A pipette charges in a stand whose sprung contacts press on the two sides of its display head. This piece is the pipette's half of one such contact.

It sits in a plastic tab 2.7 mm thick, through a hole of 2.05 mm, and is glued in. The tab is rounded to a radius of 3.5 mm about that hole. The tab's outer face lies 28 mm from the head's middle, and the stand expects the contact face at about 29 mm. Behind the outer face, 6 mm of depth is free, and a lead is soldered on there.

The current is about 0.5 A at 5 V. The face is rubbed each time the instrument is put back, and is wiped with 70% ethanol. It must not tarnish. Quantity: 8,000 a year.

A small headed pin in brass C260 suits the job: it conducts well, solders easily and forms cold. Hard gold plating over about 2 µm of nickel keeps the rubbed face from tarnishing. The nickel is needed: straight on brass, zinc would creep through the gold and tarnish there.

The head is 4.4 mm across and 1.2 mm high, which puts the contact face at 29.2 mm. It stays inside the rounded tab with 1.3 mm to spare all round. Its rim is bevelled by 0.4 mm, so the sprung contact slides on without catching.

The shank is 2.0 mm, an easy fit in the hole that leaves a thin gap for the glue, and 5 mm long. The glue keeps the pin from turning or sliding and working the lead. After the 2.7 mm tab, 2.3 mm is left for the solder joint. A small taper at its end helps it enter.

The head takes about 5.5 mm of wire, or 2.7 diameters. That is long for a single blow, so it is formed in two, a cone first. The shape has no undercut.

The part in build123d (millimetres):

```python
"""Charging contact. Z = 0 is the underside of its head, on the tab's outer face; Z points out toward the stand."""

from build123d import *

CONTACT_D = 4.4
CONTACT_H = 1.2
CONTACT_SHANK = 2
CONTACT_L = 5


def turned(*profile):
    """A round solid about Z from corners (diameter, z)."""
    return Solid.revolve(Face(Wire.make_polygon([(d / 2, 0, z) for d, z in profile])), 360, Axis.Z)


def contact_profile():
    return [(0, CONTACT_H), (CONTACT_D - 0.8, CONTACT_H), (CONTACT_D, CONTACT_H - 0.4), (CONTACT_D, 0), (CONTACT_SHANK, 0),
            (CONTACT_SHANK, 0.3 - CONTACT_L), (CONTACT_SHANK - 0.6, -CONTACT_L), (0, -CONTACT_L)]


with BuildPart() as contact:
    add(turned(*contact_profile()))

result = contact.part
```
